If a welding robot's elbow overruns its range, a round lug on the arm strikes a metal stop block. A cushion is wanted on each of the block's two struck flanks.
- Datum: the end of the block nearest the joint.
- Each flank is flat, 71 mm long and 18 mm high, with 1 mm corner radii.
- The lug is about 18 mm across, its axis parallel to the flank's height. It overlaps 12 mm of that height.
- It strikes one flank 8 mm from the datum and the other 18 mm from it.
- The cushion's face must stand 6 mm off the flank, so that the lug meets it one degree past the range.
- Worst blow: 500 N m of drive torque. The joint's axis is 97 mm from the datum.
- Oil mist and welding dust. No screw heads where the lug strikes.
- 800 a year.

At the nearer striking point, 97 + 8 = 105 mm from the joint's axis, 500 N m is 4.8 kN. Spread over the lug's full width and the 12 mm overlap, that is still about 22 MPa, too much for rubber to hold softly. So the pad takes the first shock and the metal behind it does the stopping. I use hard NBR, 90 Shore A, which stands oil, and treat a pad as used up after a full-torque blow.

It is a plain piece 30 mm long, 18 high and 6 thick, cut from sheet and bonded on, so there is no metal fastener to strike. Placed 1 mm from the block's end it covers 1 to 31 mm. That takes in both striking points with 7 mm to spare at the nearer one, so the same piece serves both flanks. The corners have a 2 mm radius, which gives the bond no sharp point to peel from.

CAD program (build123d, mm):

```python
"""J3 buffer, the cushion on the elbow's stop block. The origin is the middle of its bonded face, 16 mm from the datum; x runs along the flank, y along its height and z out toward the lug."""

import math
from typing import NamedTuple
from build123d import *

X, Y, Z = Vector(1, 0, 0), Vector(0, 1, 0), Vector(0, 0, 1)
PITCH = {3: 0.5, 4: 0.7, 5: 0.8, 6: 1, 8: 1.25, 10: 1.5, 12: 1.75}
BUFFER_T = 6


def both(size, centre=0):
    return centre - size, centre + size


def facing(at, out, across=None):
    """The plane at a point that looks along out."""
    return Plane(at, across or (Y if abs(Vector(out).X) > 0.9 else X), out)


def mount(at, out, across=None):
    return Location(facing(at, out, across))


def section_of(profile):
    """A face through (u, v), or (u, v, radius) where the corner is rounded."""
    points = [p[:2] for k, p in enumerate(profile) if p[:2] != profile[k - 1][:2]]
    face = Face(Wire.make_polygon(points))
    for p in profile:
        if len(p) > 2:
            face = face.fillet_2d(p[2], [min(face.vertices(), key=lambda v: math.dist((v.X, v.Y), p[:2]))])
    return face if face.normal_at().Z > 0 else -face


def turned(profile, plane=Plane.XY):
    """A body of revolution about the plane's normal, from (r, z) corners."""
    return Solid.revolve(Plane.XZ * section_of(profile), 360, Axis.Z).moved(Location(plane))


def block(xs, ys, zs):
    return Solid.make_box(*(max(v) - min(v) for v in (xs, ys, zs)), Plane((min(xs), min(ys), min(zs))))


def hull(circles, grow=0):
    """The face that a string encloses round circles (u, v, r), listed anticlockwise; a negative r is a hollow."""
    circles = [(Vector(u, v), r + grow) for u, v, r in circles]
    normals = []
    for (a, ra), (b, rb) in zip(circles, circles[1:] + circles[:1]):
        turn = math.atan2((b - a).Y, (b - a).X) - math.acos((ra - rb) / (b - a).length)
        normals.append(Vector(math.cos(turn), math.sin(turn)))
    edges = []
    for k, (centre, r) in enumerate(circles):
        before, after, (ahead, r_ahead) = normals[k - 1], normals[k], circles[(k + 1) % len(circles)]
        edges.append(Edge.make_tangent_arc(centre + before * r, Vector(-before.Y, before.X), centre + after * r))
        edges.append(Edge.make_line(centre + after * r, ahead + after * r_ahead))
    return Face(Wire(edges))


def corners(us, vs, r):
    """The corner circles of a rounded oblong."""
    (u0, u1), (v0, v1) = (min(us) + r, max(us) - r), (min(vs) + r, max(vs) - r)
    return [(u0, v0, r), (u1, v0, r), (u1, v1, r), (u0, v1, r)]


def prism(face, plane, height, draft=0, edge=0):
    """A face drawn out along the plane's normal (against it, if the height is negative), with draft and a rounded far edge."""
    way = 1 if height > 0 else -1
    face = face if face.normal_at().Z * way > 0 else -face
    solid = Solid.extrude_taper(face, Z * height, draft) if draft else Solid.extrude(face, Z * height)
    if edge:
        solid = solid.fillet(edge, solid.faces().sort_by(Axis.Z)[-1 if way > 0 else 0].edges())
    return solid.moved(Location(plane))


def drill_depth(cut):
    """Blind threads are drilled three pitches deeper."""
    return cut.depth + (3 * PITCH[cut.d] if cut.kind == "tapped" and not cut.through else 0)


def cutters(*cuts):
    """The room that cuts take out of a piece."""
    solids = []
    for cut in cuts:
        if isinstance(cut.d, tuple):
            tool = prism(hull(corners(both(cut.d[0] / 2), both(cut.d[1] / 2), 8)), Plane.XY, -cut.depth)
        else:
            r, (head, sunk) = cut.d / 2, cut.head
            mouth, foot = [(r, 0)], [(r, -cut.depth), (0, -cut.depth)]
            if cut.kind == "seat":
                mouth = [(r + cut.lead, 0), (r, -cut.lead)]
            elif cut.kind == "countersunk":
                mouth = [(head / 2, 0), (r, r - head / 2)]
            elif head:
                mouth = [(head / 2, 0), (head / 2, -sunk), (r, -sunk)]
            if drill_depth(cut) > cut.depth:
                core = r - PITCH[cut.d] / 2
                foot = [(r, -cut.depth), (core, -cut.depth), (core, -drill_depth(cut)), (0, -drill_depth(cut))]
            tool = turned([(0, 0), *mouth, *foot])
        solids += [tool.moved(mount(at, cut.out)) for at in cut.at]
    return solids


def machine(*cuts):
    """Takes cuts out of the piece that is being built."""
    add(cutters(*cuts), mode=Mode.SUBTRACT)


def neutral_line(thickness, radius):
    return 0.38 if radius <= thickness else 0.43 if radius <= 3 * thickness else 0.5


def bend_length(thickness, angle, radius):
    return math.radians(abs(angle)) * (radius + neutral_line(thickness, radius) * thickness)


def folded(flat, thickness, bends):
    """The legs and bends of a blank that is bent along lines across x: (x of the line, angle, inner radius)."""
    blank, place, start, parts = prism(flat, Plane.XY, thickness), Location(), -2000, []
    for x, angle, radius in bends:
        half = bend_length(thickness, angle, radius) / 2
        leg = blank.intersect(block((start, x - half), both(2000), both(50))).solids()[0]
        pivot = Pos(x - half, 0, thickness + radius if angle > 0 else -radius)
        end = leg.faces().filter_by(Axis.X).sort_by(Axis.X)[-1]
        parts += [leg.moved(place), Solid.revolve(end, abs(angle), Axis(pivot.position, Y * (-1 if angle > 0 else 1))).moved(place)]
        place, start = place * pivot * Rot(0, -angle, 0) * pivot.inverse() * Pos(-2 * half, 0, 0), x + half
    return parts + [blank.intersect(block((start, 2000), both(2000), both(50))).solids()[0].moved(place)]


J3_STOP_T = 18


def oblong(us, vs, r):
    return hull(corners(us, vs, r))


BUFFER_L = 30


class Sheet(NamedTuple):
    """A blank with its cut-outs, the bends across it, and the holes that are drilled afterwards."""
    flat: Face
    thickness: float
    bends: list = []
    drilled: list = []


def sheet_piece(sheet, *milled):
    with BuildPart() as piece:
        add(folded(sheet.flat, sheet.thickness, sheet.bends) if sheet.bends else prism(sheet.flat, Plane.XY, sheet.thickness))
        if sheet.drilled:
            machine(*sheet.drilled, *milled)
    return piece.part


def stop_buffer(height):
    return Sheet(oblong(both(BUFFER_L / 2), both(height / 2), 2), BUFFER_T)


result = sheet_piece(stop_buffer(J3_STOP_T))
```
